This hollow corner piece joins a robot's elbow joint to its forearm at right angles, 200 a year. With the elbow joint's shoulder face as datum, that joint enters with a spigot Ø126 × 15 that has sixteen radial M5 threads; the forearm's axis lies 80 mm behind that face, and its spigot, Ø106 × 15 with eight radial M5 threads, has its shoulder 98 mm from the joint's axis. On both spigots the threads lie 7.5 mm and a Ø4 pin 4 mm from the shoulder. Each pin stands midway between two threads, the joint's on the side where the forearm leaves and the forearm's on the side toward the joint. Elastic bands 15 mm wide, moulded Ø140 over Ø135.2 and Ø120 over Ø115.2, cover the screws. The joint's peak of 450 N m turns into bending of the forearm, three wires pass through, and people may touch the outside.

450 N m has to turn a corner with wires inside, which suits a closed shell. I cast it in A356 in sand: at 200 a year a pattern pays and a die does not. Only the two sockets and their seats are milled.

The barrel is Ø140 and the neck Ø120, both with 5 mm walls, and a 4 mm fillet joins them. The barrel is 165 mm long with its closed end rounded by 20 mm. The neck and its fillet end 144 mm from the mouth, and the rounding starts at 145, so the two don't run into each other.

Each socket is 18 mm deep for a 15 mm spigot. Its outside is milled down 1.5 mm for the bands. These are 2.4 mm thick, so once stretched on they still stand about 0.9 mm proud. To lie flush they must be moulded 1.5 mm thick, Ø138.2 and Ø118.2 outside with the same bores. At the neck's seat, Ø117 over Ø106, 450 N m gives 9 MPa, or about 12 with the eight countersinks taken out. A notch in each mouth takes the pin, so the forearm goes on at one angle only.

CAD program (build123d, mm):

```python
"""Forearm elbow."""

from dataclasses import dataclass
from functools import cache
from build123d import *

LEAD = 0.5  # lead-in chamfer
PITCH = {3: 0.5, 4: 0.7, 5: 0.8, 6: 1, 10: 1.5, 12: 1.75, 16: 2, 20: 1.5, 25: 1.5}
CLEARANCE = {3: 3.4, 4: 4.5, 5: 5.5, 6: 6.6, 10: 11, 12: 13.5}
CONE_HEAD = 2.24  # ISO 10642 head over thread diameter
SUNK = 0.4  # countersunk heads lie this far under a round face


@dataclass(frozen=True)
class Coupling:
    neck_d: float
    bore: float
    screw: int
    screw_length: int
    screws: int
    pin_d: int
    pin_length: int
    pin_depth: float

    @property
    def seat_d(self):
        return self.neck_d - 2 * BAND_WALL

    @property
    def band_bore(self):
        return self.seat_d - BAND_GRIP

    @property
    def angles(self):
        return [(k + 0.5) * 360 / self.screws for k in range(self.screws)]

    @property
    def thread_depth(self):
        return self.screw_length + SUNK - (self.seat_d - self.bore) / 2 + 2 * PITCH[self.screw]


SPIGOT = 15  # length of every spigot, and width of the band seat
SOCKET = 18  # depth of the bore in a neck
BAND_WALL = 1.5
BAND_GRIP = 1.8  # a cover band's bore is so much under its seat
PIN_AT = 4  # locating pin, from the shoulder
NOTCH_PLAY = 0.3
MEDIUM = Coupling(140, 126, 5, 16, 16, 4, 10, 6)
SLIM = Coupling(120, 106, 5, 16, 8, 4, 10, 6)
TAPER = 3  # cast steps run out over this length
BEND_NECK_Z, BEND_NECK_LENGTH, BEND_LENGTH, BEND_EDGE, BEND_WALL, BEND_BLEND = 80, 98, 165, 20, 5, 4  # forearm elbow
DOWN = (Align.CENTER, Align.CENTER, Align.MAX)


def half_section(points):
    """The section of a round piece, from corners (diameter, z), (diameter, z, chamfer) or (diameter, z, 0, radius)."""
    with BuildSketch(Plane.XZ) as section:
        with BuildLine():
            Polyline(*[(p[0] / 2, p[1]) for p in points], close=True)
        make_face()
        for d, z, *edge in points:
            if edge:
                corner = section.vertices().sort_by_distance((d / 2, z, 0))[0]
                if len(edge) == 2:
                    fillet(corner, edge[1])
                else:
                    chamfer(corner, edge[0])
    return section.sketch


def around(d, angles, z):
    """Places on a cylinder; each z axis points outward."""
    return [Rot(0, 0, a) * Pos(d / 2, 0, z) * Rot(0, 90, 0) for a in angles]


class Cutter(BasePartObject):
    """A round hole along -z from its corners (diameter, z)."""

    def __init__(self, *corners):
        (d0, z0), (d1, z1) = corners[:2]
        mouth = (d0 + (d0 - d1) / (z0 - z1) * 0.3, z0 + 0.3)  # it starts just above the face
        outline = Wire.make_polygon([(0, 0, mouth[1]), *[(d / 2, 0, z) for d, z in (mouth, *corners[1:])], (0, 0, corners[-1][1])])
        super().__init__(Solid.revolve(Face(outline), 360, Axis.Z), mode=Mode.SUBTRACT)


class Countersink(Cutter):
    def __init__(self, m, depth, sunk=SUNK):
        mouth = CONE_HEAD * m + 2 * sunk
        super().__init__((mouth, 0), (CLEARANCE[m], (CLEARANCE[m] - mouth) / 2), (CLEARANCE[m], -depth))


def notch(c):
    return c.pin_d + NOTCH_PLAY, PIN_AT + c.pin_d / 2 + 0.5


def socket_features(c, at, wall):
    """Screw holes and the pin's notch in a neck whose end face is at `at`, looking along its +z."""
    with Locations(*[at * p for p in around(c.seat_d, c.angles, -SPIGOT / 2)]):
        Countersink(c.screw, wall + 1)
    with Locations(at * Pos(c.bore / 2 + wall / 2, 0, 0)):
        Box(wall + 2, *notch(c), align=DOWN, mode=Mode.SUBTRACT)


def neck_features(c, at):
    """All that a neck has for its coupling: the band's seat, screw holes and notch."""
    add(Solid.revolve(half_section([(c.seat_d, 0), (c.neck_d + 1, 0), (c.neck_d + 1, -SPIGOT), (c.seat_d, -SPIGOT)]).face(), 360, Axis.Z).moved(at), mode=Mode.SUBTRACT)
    socket_features(c, at, (c.seat_d - c.bore) / 2)


def neck_room(c, length, stock=0):
    """Corners of the room in a neck, from the barrel's axis outward; with stock, as it is cast."""
    land = length - SOCKET
    mouth = [(c.bore - 2 * stock, land + stock * TAPER / 2), (c.bore - 2 * stock, length)] if stock else [(c.bore, land), (c.bore, length - LEAD), (c.bore + 2 * LEAD, length)]
    return [(0, 0), (c.bore + 4, 0), (c.bore + 4, land - TAPER), *mouth, (0, length)]


def neck_plane(z, x=0):
    return Plane((x, 0, z), x_dir=(0, 0, 1), z_dir=(1, 0, 0))


def tee(outline, neck_d, neck_z, neck_length, blend):
    """A barrel with a neck along x, blended into it."""
    with BuildPart() as body:
        revolve(half_section(outline), Axis.Z)
        body.part = body.part.rotate(Axis.Z, 180)
        with BuildSketch(neck_plane(neck_z)):
            Circle(neck_d / 2)
        extrude(amount=neck_length)
        crotch = body.edges().filter_by(lambda e: e.geom_type not in (GeomType.LINE, GeomType.CIRCLE))
        fillet(crotch, blend)
    return body.part


def bend_room(stock=0):
    """The room in the forearm elbow's barrel, from its mouth inward."""
    mouth = [(d, BEND_LENGTH - z) for d, z in reversed(neck_room(MEDIUM, BEND_LENGTH, stock)[2:])]
    end = BEND_LENGTH - BEND_WALL
    return [(d, -z, *edge) for d, z, *edge in [*mouth, (MEDIUM.bore + 4, end, 0, BEND_EDGE - BEND_WALL), (0, end)]]


def bend_outline(stock=0, crown=0):
    return [(0, stock), (MEDIUM.neck_d, stock), (MEDIUM.neck_d, -BEND_LENGTH - crown, 0, BEND_EDGE), (0, -BEND_LENGTH - crown)]


@cache
def make_forearm_elbow():
    with BuildPart() as elbow:
        add(tee(bend_outline(), SLIM.neck_d, -BEND_NECK_Z, BEND_NECK_LENGTH, BEND_BLEND))
        revolve(half_section(bend_room()), Axis.Z, mode=Mode.SUBTRACT)
        with Locations(neck_plane(-BEND_NECK_Z)):
            add(Solid.revolve(half_section(neck_room(SLIM, BEND_NECK_LENGTH)).face(), 360, Axis.Z), mode=Mode.SUBTRACT)
        neck_features(MEDIUM, Location())
        neck_features(SLIM, neck_plane(-BEND_NECK_Z, BEND_NECK_LENGTH).location)
    return elbow.part


result = make_forearm_elbow()
```
